The cap closes the front of an air cylinder and is the stop on which the piston lands. Depths count from the housing's front face.
- Housing: 41.5 mm bore to 42 mm deep, with a 44 mm seat, 2 mm deep, at its mouth. Beyond 42 mm the bore is 40.
- A flat plate bolted across the front face holds the cap in.
- Piston: 39.6 mm across; its flat face must stop at 42 mm. From its middle an M6 rod end with a nut, 10 mm across flats, stands out 8 mm.
- Air enters from the side through a 3 mm hole, 39 mm deep and 11 mm off the axis. It must reach the piston even when that sits on its stop.

Air up to 6 bar, from either side of the piston; 10 to 60 °C, greased. 300 a year.

The piston must land, yet air must still get behind it. So the last 7 mm of the cap narrows to a 22 mm nose, which leaves a ring-shaped space where the air hole opens. A recess in the nose, 14 mm wide and 10 mm deep, takes the rod's end and nut with 2 mm to spare in depth.

The piston lands on the ring between recess and nose, about 206 mm². On its rod side 6 bar gives 707 N, so 3.4 MPa: no trouble for 6061-T6.

The other way, 6 bar on 41.5 mm pushes the cap out with 812 N. The front plate carries that, so the cap needs no thread or clip, only a 2 mm rim to set its depth. An O-ring of 2.5 mm section sits 10 mm from the front in a groove 2 mm deep, a squeeze of 20%. All of it is turned from bar.

The part in OpenSCAD (millimetres):

```openscad
// Cylinder cap.

$fn = 96;

CAP_D = 41.5;
CAP_L = 42;
CAP_RIM = [44, 2];       // diameter, length
CAP_NOSE = [22, 7];      // diameter, length
CAP_RECESS = [14, 10];   // diameter, depth
CAP_GLAND = 10;
CAP_GLAND_D = 37.5;
GLAND_W = 3.3;

c = 0.3;                 // chamfer at both ends
eps = 0.01;

nose_r = CAP_NOSE[0] / 2;
body_r = (CAP_D - 0.1) / 2;
rim_r = (CAP_RIM[0] - 0.3) / 2;

// Outside of the cap, turned about z.
module cap_body() {
    rotate_extrude()
        polygon([
            [0, -CAP_L],
            [nose_r - c, -CAP_L],
            [nose_r, -CAP_L + c],
            [nose_r, CAP_NOSE[1] - CAP_L],
            [body_r, CAP_NOSE[1] - CAP_L],
            [body_r, -CAP_RIM[1]],
            [rim_r, -CAP_RIM[1]],
            [rim_r, -c],
            [rim_r - c, 0],
            [0, 0]
        ]);
}

// Ring that cuts a groove down to the root diameter, with its middle at z.
module groove(root, z, width) {
    rotate_extrude()
        translate([root / 2, z - width / 2])
            square([root / 2, width]);
}

difference() {
    cap_body();
    groove(CAP_GLAND_D, -CAP_GLAND, GLAND_W);
    translate([0, 0, -CAP_L - eps])
        cylinder(d = CAP_RECESS[0], h = CAP_RECESS[1] + eps);
}
```
